One shaft, 40,000 a year, carries a servo's cable pulley, its last gear and the rotor of its angle sensor, in road spray and at 80 °C. With z = 0 set 8 mm below the lower bush, the bushes are 6 mm in bore from z = 8 to 14 and 8 mm from z = 26.2 to 34.2, the sensor's 4 mm D bore (3.5 mm over its flat) ends at z = 6, a plastic wheel is moulded on from z = 20.7 to 25.4, an 8 × 1.5 O-ring runs between z = 34.2 and 36.4, and a size 6 E-clip sits at z = 36.95. The pulley stands from z = 38.1 to 56 on a flat 3 mm from the axis, held by an M4 screw at z = 51; its wire pulls 280 N at z = 42.5 when the valve jams, with 2.5 N·m.

The neighbours ask for three diameters that grow upward: a 4 mm stub, a 6 mm journal and an 8 mm shank. All three can be turned from free-cutting bar and then nickel plated against spray.

The weakest place is the clip's groove, 6 mm across and 5.5 mm below the wire. At the jam it sees 280 × 5.5 / 21.2 = 73 MPa in bending and 2,500 / 42.4 = 59 MPa in torsion, about 126 MPa together. The steel has ample strength for that.

The sensor must agree with the pulley, so both flats lie on the same side and are milled in one set-up. A third flat, 3.1 mm long, makes a notch that locks the moulded wheel along the shaft. The shank is 0.04 mm under size for its bush. The journal has 0.08 mm, which takes up what the two bushes are out of line. Chamfers lead each step into its bore.

CAD program (CadQuery, mm):

```python
"""Output shaft."""

import cadquery as cq

BLEND = 0.3
FIRST_FACE = 2.2
THIRD_FACE = 5
LEVEL_GAP = 0.8
Z_CARRIER, CARRIER_T = 43.5, 1.8
Z_DECK = Z_CARRIER + CARRIER_T
Z_FIRST = Z_DECK + 0.6
Z_THIRD = Z_FIRST + FIRST_FACE + LEVEL_GAP
Z_OUTPUT = Z_THIRD + THIRD_FACE + LEVEL_GAP
Z_RIB = Z_THIRD - 0.9  # the upper end of the lower bush
SHAFT_D = 8
SHAFT_FIT = 0.04
SHAFT_CHAMFER = 0.4
SHAFT_FLAT = 3
Z_SHAFT, Z_SHAFT_END = 34, 89.6
BUSH_L = 8
Z_BUSH = 60.2
JOURNAL_D, JOURNAL_FIT = 6, 0.08  # its play takes up what the two bushes are out of line
LOWER_BUSH_L = 6
Z_LOWER_BUSH = Z_RIB - LOWER_BUSH_L
Z_JOURNAL, Z_SHOULDER = Z_LOWER_BUSH - 0.5, Z_RIB + 0.6
WASHER_T = 0.5
GLAND_H = 2.2
Z_GLAND = Z_BUSH + BUSH_L
Z_RECESS = Z_GLAND + GLAND_H
CLIP_GROOVE_D = 6
CLIP_GROOVE_W = 0.75
Z_CLIP = Z_RECESS + WASHER_T + 0.05
Z_NOTCH, NOTCH_W = Z_OUTPUT + 0.8, 3.1  # it locks the moulded wheel; the knurl that drives it, as long as the hub, is drawn plain
Z_PULLEY = 72.1
Z_CROSS = 85
CROSS_D = 4
SENSOR_SHAFT_D, SENSOR_FLAT, SENSOR_FLAT_END = 4, 1.5, 0.5  # the usual 4 mm D, 3.5 over the flat, which ends short of the journal


def shaft_steps():
    """Radius and upper end of the sensor's stub, the lower journal and the shank, from the stub's tip."""
    return [
        ((SENSOR_SHAFT_D - SHAFT_FIT) / 2, Z_JOURNAL - Z_SHAFT),
        ((JOURNAL_D - JOURNAL_FIT) / 2, Z_SHOULDER - Z_SHAFT),
        ((SHAFT_D - SHAFT_FIT) / 2, Z_SHAFT_END - Z_SHAFT),
    ]


def make_output_shaft():
    """Its flats lie on one side, which clocks the sensor to the pulley."""
    (stub_r, stub), (journal_r, journal), (radius, length) = shaft_steps()
    edge = SHAFT_CHAMFER
    shaft = (
        cq.Workplane("XZ")
        .moveTo(0, 0)
        .lineTo(stub_r - edge, 0)
        .lineTo(stub_r, edge)
        .lineTo(stub_r, stub - BLEND)
        .tangentArcPoint((BLEND, BLEND))
        .lineTo(journal_r - edge, stub)
        .lineTo(journal_r, stub + edge)
        .lineTo(journal_r, journal - BLEND)
        .tangentArcPoint((BLEND, BLEND))
        .lineTo(radius - edge, journal)
        .lineTo(radius, journal + edge)
        .lineTo(radius, length - edge)
        .lineTo(radius - edge, length)
        .lineTo(0, length)
        .close()
        .revolve(360, (0, 0, 0), (0, 1, 0))
    )
    groove = (
        cq.Workplane("XY", origin=(0, 0, Z_CLIP - Z_SHAFT))
        .circle(SHAFT_D)
        .circle(CLIP_GROOVE_D / 2)
        .extrude(CLIP_GROOVE_W)
    )
    shaft = shaft.cut(groove)
    # the pulley's flat, the wheel's notch and the sensor's flat
    for flat, start, width in (
        (SHAFT_FLAT, Z_PULLEY, length),
        (SHAFT_FLAT, Z_NOTCH, NOTCH_W),
        (SENSOR_FLAT, Z_SHAFT, stub - SENSOR_FLAT_END),
    ):
        shaft = shaft.cut(
            cq.Workplane("XY", origin=(flat, 0, start - Z_SHAFT))
            .box(SHAFT_D, SHAFT_D, width, centered=(False, True, False))
        )
    cross = (
        cq.Workplane("YZ", origin=(0, 0, Z_CROSS - Z_SHAFT))
        .circle(CROSS_D / 2)
        .extrude(SHAFT_D, both=True)
    )
    return shaft.cut(cross)


result = make_output_shaft()
```
